The last phalanx of a prosthetic finger. It turns on the middle phalanx and is curled by a coupler.

Measured from the last joint's axis, x toward the point, z toward the palm:

1. The middle phalanx ends in two eyes of 2.6 mm radius, 13 mm across their outer faces. A 2 mm pin passes through and turns in them.
2. The coupler's eye, 7.2 mm wide and 2.6 mm in radius, takes a second 2 mm pin at (-2.2, -5.5). This pin turns in the coupler. Both pins are 1.98 mm thick, with a knurl of 2.08 mm over 1.8 mm at one end.
3. The back of the middle phalanx is at z = -13 and ends at x = -1.3. Outside the eyes its sides are cut back, to x = -5.3 beside the second pin.
4. Travel is 0 to 61 degrees.
5. The finger is 18 mm wide here and should reach 20 to 25 mm past the joint.
6. Load: 10 N on the pad at x = 13, which puts up to 33 N on the second pin.
7. It is knocked, washed and handled daily.

Yearly number: 150.

Both pins turn in the neighbouring parts, so they must be held here. Two cheeks, one outside each eye, take them in 2 mm bores: a push fit, in which the knurled end, 0.08 mm oversize, bites into one cheek. The cheeks are 2.2 mm thick and stand 13.6 mm apart inside, which clears the eyes by 0.3 mm a side. At 33 N on the second pin, each bore bears 16.5 / (2 × 2.2) = 3.8 MPa.

Between the cheeks the room reaches at least 3 mm from each axis, 0.4 mm more than the eyes. On the back the tip starts at x = -1, leaving a 0.3 mm seam to the middle phalanx.

The body is printed in PETG and hollow, with a wall of 2.3 mm, to save mass at the end of the finger. Beside the second pin, the room for the eyes cuts into the facets of the back and leaves only 1.4 mm there. The last 4.5 mm is solid, because the point takes the knocks. It reaches 22 mm past the joint. The back is faceted and the palm side is a half oval, so an object meets a rounded pad.

The part in FreeCAD (millimetres):

```python
"""Fingertip."""

import math

import FreeCAD as App
import Part
from FreeCAD import Vector

PIN_D = 2.0
PIN_SEAT = PIN_D
EYE_R = 2.6
GAP = 0.3
END_JOINT_RISE = 1.5
END_SEAM = 1.3
CHEEK_R = 2.7
CHEEK_GAP = 0.4
TIP_ROOT = 3.0
TIP_WAIST = 0.5
TIP_WALL = 0.1  # more than the cheeks' thickness
NOSE_WALL = 4.5
OGIVE = [(0, 1, 1, 1), (0.25, 0.95, 0.92, 0.96), (0.5, 0.83, 0.77, 0.85), (0.7, 0.67, 0.61, 0.7), (0.85, 0.49, 0.45, 0.52), (0.95, 0.29, 0.27, 0.31), (1, 0.06, 0.06, 0.06)]
WIDTH = 26
TIP = 22
HALF = 9
FLAT = 3.8
DEPTH = 11.5
BEVEL = 4.6
WALL = 2.2
TIP_CRANK = (-2.2, -5.5)
PALM = 7
NOSE = -5.5


def tan(angle):
    return math.tan(math.radians(angle))


def facets(half, flat, back, bevel, inset=0.0):
    """One side of a faceted section: flat back, bevel, side. bevel is its depth."""
    slope = math.degrees(math.atan2(bevel, half - flat))
    return [(flat - inset * tan(slope / 2), back + inset), (half - inset, back + bevel + inset * tan(45 - slope / 2))]


def outline(points):
    """A polygon face in the XZ plane; a point (x, z, r) is a rounded corner."""
    corners = [Vector(p[0], 0, p[1]) for p in points]
    turns = []
    for k, (corner, point) in enumerate(zip(corners, points)):
        if len(point) == 2:
            turns.append([corner])
            continue
        r = point[2]
        before = (corners[k - 1] - corner).normalize()
        after = (corners[(k + 1) % len(corners)] - corner).normalize()
        half = before.getAngle(after) / 2
        start = corner + before * (r / math.tan(half))
        end = corner + after * (r / math.tan(half))
        middle = corner + (before + after).normalize() * (r / math.sin(half) - r)
        turns.append([start, middle, end])
    edges = []
    for k, turn in enumerate(turns):
        edges.append(Part.LineSegment(turns[k - 1][-1], turn[0]).toShape())
        if len(turn) == 3:
            edges.append(Part.Arc(*turn).toShape())
    return Part.Face(Part.Wire(edges))


def extrude_both(face, amount):
    """Extrude a face in the XZ plane by amount each way."""
    return face.translated(Vector(0, -amount, 0)).extrude(Vector(0, 2 * amount, 0))


def cross_hole(x, z, diameter):
    return Part.makeCylinder(diameter / 2, 2 * WIDTH, Vector(x, -WIDTH, z), Vector(0, 1, 0))


def tip_section(x, wide, back, palm, inset):
    """The faceted back and the half-oval palm side of a tip, shrunk toward its point."""
    def shrunk(y, z):
        return Vector(x, y * wide, NOSE + (z - NOSE) * (palm if z > NOSE else back))

    half = HALF - inset
    angles = [k * math.pi / 12 for k in range(13)]
    oval = [shrunk(half * math.cos(t), TIP_WAIST + (PALM - inset - TIP_WAIST) * math.sin(t)) for t in angles]
    side = facets(HALF, FLAT, -DEPTH - END_JOINT_RISE, BEVEL, inset)
    corners = [shrunk(y, z) for y, z in side[::-1]] + [shrunk(-y, z) for y, z in side]
    curve = Part.BSplineCurve()
    curve.interpolate(Points=oval, Parameters=[float(k) for k in range(13)])
    corners = [oval[0]] + corners + [oval[-1]]
    lines = [Part.LineSegment(a, b).toShape() for a, b in zip(corners, corners[1:])]
    return Part.Wire([curve.toShape()] + lines[::-1])


def tip_body(inset=0.0):
    """The tip's outside; with inset, its hollow."""
    length = TIP - TIP_ROOT - (NOSE_WALL if inset else 0)
    sections = [tip_section(TIP_ROOT + part * length, *left, inset) for part, *left in OGIVE]
    body = Part.makeLoft(sections, True, False, False, 8)
    root = Part.Face(sections[0]).extrude(Vector(-(TIP_ROOT + 7 + inset), 0, 0))
    return body.fuse(root).removeSplitter()


back, above, room = -DEPTH - END_JOINT_RISE, PALM + 1, EYE_R + CHEEK_GAP
lobe, floor = TIP_CRANK[0] - CHEEK_R, TIP_CRANK[1] - room
cheek = [(0.8, above), (-CHEEK_R, TIP_WAIST, 2), (lobe, TIP_CRANK[1] + 0.7, 2), (lobe, TIP_CRANK[1] - 1.5, 2), (GAP - END_SEAM, back + 0.6)]

tip = tip_body().cut(tip_body(WALL + TIP_WALL))
profile = outline([(GAP - END_SEAM, back - 1), (TIP + 1, back - 1), (TIP + 1, above)] + cheek)
tip = tip.common(extrude_both(profile, WIDTH))

# room for the eyes of the middle phalanx and the coupler
# the round about the pin bulges through the sloping side
waist, top = Vector(room, 0, TIP_WAIST), Vector(-1.2, 0, above)
along = (top - waist).normalize()
foot = waist - along * waist.dot(along)
chord = along * math.sqrt(room**2 - foot.Length**2)
bulge = Part.Arc(foot - chord, foot * (room / foot.Length), foot + chord).toShape()
sides = Part.makePolygon([foot + chord, top, Vector(lobe - 1, 0, above), Vector(lobe - 1, 0, floor), Vector(room, 0, floor), waist, foot - chord])
eyes = Part.Face(Part.Wire([bulge] + sides.Edges))
tip = tip.cut(extrude_both(eyes, HALF - WALL))

for x, z in [(0, 0), TIP_CRANK]:
    tip = tip.cut(cross_hole(x, z, PIN_SEAT))

result = tip.removeSplitter()
Part.show(result)
```
